- Pulls a drum's hoop down to tune the head, and is adjusted with a spanner.
- Datum: the drum's axis and the top of the head.
- Hoop: round steel wire of 3.5 mm, its centre 76 mm from the axis and 3.6 mm below the head.
- Anchor: a round lug of 8.5 mm diameter, 30 mm below the head, with a 5.3 mm hole parallel to the drum's axis, 81 mm from it.
- Head: inside the hoop its edge turns down over the bowl's rim, 73.9 mm from the axis, with a 2.4 mm round at the top; under the hoop it comes out to 77.8 mm.
- Tuning takes 120 to 230 N on each hook. It must not slip off the hoop when slack.
- A few millimetres of take-up are needed.
- Visible, handled, indoors.
- 8,000 a year.

One 5 mm rod can do everything: M5 thread below, a curl above. At 8,000 a year a pair of simple dies is justified to strike the end flat and curl it over the hoop.

The flat is 8 mm wide and 2.7 mm thick at its middle, thinning to 2 mm at the edges. That is a section of 18.4 mm², and a 5 mm rod has 19.6 to give. A flat 9.5 mm wide would take 21.9, so it couldn't be struck. The curl carries the pull 3.1 mm off the wire's centre: at 230 N that is 720 / 6.3 = 114 MPa of bending in a straight bar. So tight a curl raises it by half on the inside, to about 170, and with 13 of tension that makes about 185, against 235 for mild steel. The lip goes 35° past the hoop's crown, so a slack hook stays on.

The hoop is 5 mm nearer the axis than the lug's hole, so a slight knee leans the flat inward by 6°. The knee begins 5 mm above the lug, which leaves room for the take-up. But a lip with a plain square end would reach in to 73.4 mm from the drum's axis, over the head's edge at 73.9, and land on it after 1.0 mm. So the tip is cut off parallel to the rod and flush with the hoop's inside, 74.25 mm from the drum's axis, and goes down past the head's edge with the hoop; the lip's inner face keeps its 35°. The thread ends 42 mm below the head, 3 mm past the nut. Zinc plating follows.

The part in CadQuery (millimetres):

```python
"""Hook. One rod: threaded below, flattened above, and curled over the hoop.

The rod's axis is z, 81 mm from the drum's; z = 0 is the top of the head, and x points away from the drum.
"""

import math
import cadquery as cq

ROOT_R = 0.8  # on the flat's edges
HOOP_R, HOOP_WIRE, HOOP_Z = 76, 3.5, -3.6
HOOK_R = 81
HOOK_D = 5
HOOK_END = -42
HOOK_T, HOOK_EDGE_T, HOOK_W, HOOK_TAPER = 2.7, 2, 8, 6  # the rod's end as it is struck flat; its section must stay under the rod's
HOOK_KNEE_Z, HOOK_KNEE_R, HOOK_LIP = -20, 7.5, 35  # the lip goes this many degrees past the hoop's crown
HOOK_TIP = HOOP_R - HOOP_WIRE / 2 - HOOK_R  # the lip is cut off here, flush with the hoop's inside, to pass the head's edge


def polar(centre, radius, angle):
    return (centre[0] + radius * math.cos(math.radians(angle)), centre[1] + radius * math.sin(math.radians(angle)))


def heading(a, b):
    return math.degrees(math.atan2(b[1] - a[1], b[0] - a[0]))


def spot(point, y):
    return cq.Vector(point[0], y, point[1])


HOOK_CURL = (HOOP_WIRE + HOOK_T) / 2 + 0.03
HOOK_EYE = (HOOP_R - HOOK_R, HOOP_Z)
HOOK_KNEE = (0, HOOK_KNEE_Z)
HOOK_LEAN = heading(HOOK_KNEE, HOOK_EYE) - math.degrees(math.asin(HOOK_CURL / math.dist(HOOK_KNEE, HOOK_EYE))) - 90
HOOK_WRAP = 90 + HOOK_LIP - HOOK_LEAN
HOOK_KNEE_FROM = HOOK_KNEE_Z - HOOK_KNEE_R * math.tan(math.radians(HOOK_LEAN / 2))
HOOK_KNEE_TO = polar((-HOOK_KNEE_R, HOOK_KNEE_FROM), HOOK_KNEE_R, HOOK_LEAN)
HOOK_BACK = math.dist(HOOK_KNEE_TO, polar(HOOK_EYE, HOOK_CURL, HOOK_LEAN))


def hook_flat():
    """Thickest in the middle of its width."""
    half = [(HOOK_EDGE_T / 2, -HOOK_W / 2), (HOOK_T / 2, 0), (HOOK_EDGE_T / 2, HOOK_W / 2)]
    points = [*half, *[(-x, y) for x, y in half[::-1]]]
    return cq.Sketch().polygon([*points, points[0]]).vertices("<Y or >Y").fillet(ROOT_R).reset()


knee = cq.Plane(spot(HOOK_KNEE_TO, 0), spot(polar((0, 0), 1, HOOK_LEAN), 0), spot(polar((0, 0), 1, 90 + HOOK_LEAN), 0))
flat = hook_flat()

rod = cq.Workplane("XY", origin=(0, 0, HOOK_KNEE_FROM)).circle(HOOK_D / 2).extrude(HOOK_END - HOOK_KNEE_FROM)
bend = (
    cq.Workplane("XY", origin=(0, 0, HOOK_KNEE_FROM))
    .circle(HOOK_D / 2)
    .revolve(HOOK_LEAN, (-HOOK_KNEE_R, 0), (-HOOK_KNEE_R, -1))
)
taper = (
    cq.Workplane(knee)
    .placeSketch(cq.Sketch().circle(HOOK_D / 2), flat.moved(cq.Location((0, 0, HOOK_TAPER))))
    .loft()
)
back = cq.Workplane(knee).workplane(offset=HOOK_TAPER).placeSketch(flat).extrude(HOOK_BACK - HOOK_TAPER)
curl = (
    cq.Workplane(knee)
    .workplane(offset=HOOK_BACK)
    .placeSketch(flat)
    .revolve(HOOK_WRAP, (-HOOK_CURL, 0), (-HOOK_CURL, -1))
)
beyond_tip = (
    cq.Workplane("XY")
    .box(HOOK_W, 2 * HOOK_W, 2 * HOOK_W, centered=(False, True, True))
    .translate((HOOK_TIP - HOOK_W, 0, 0))
)

result = rod.union(bend).union(taper).union(back).union(curl).cut(beyond_tip)
```
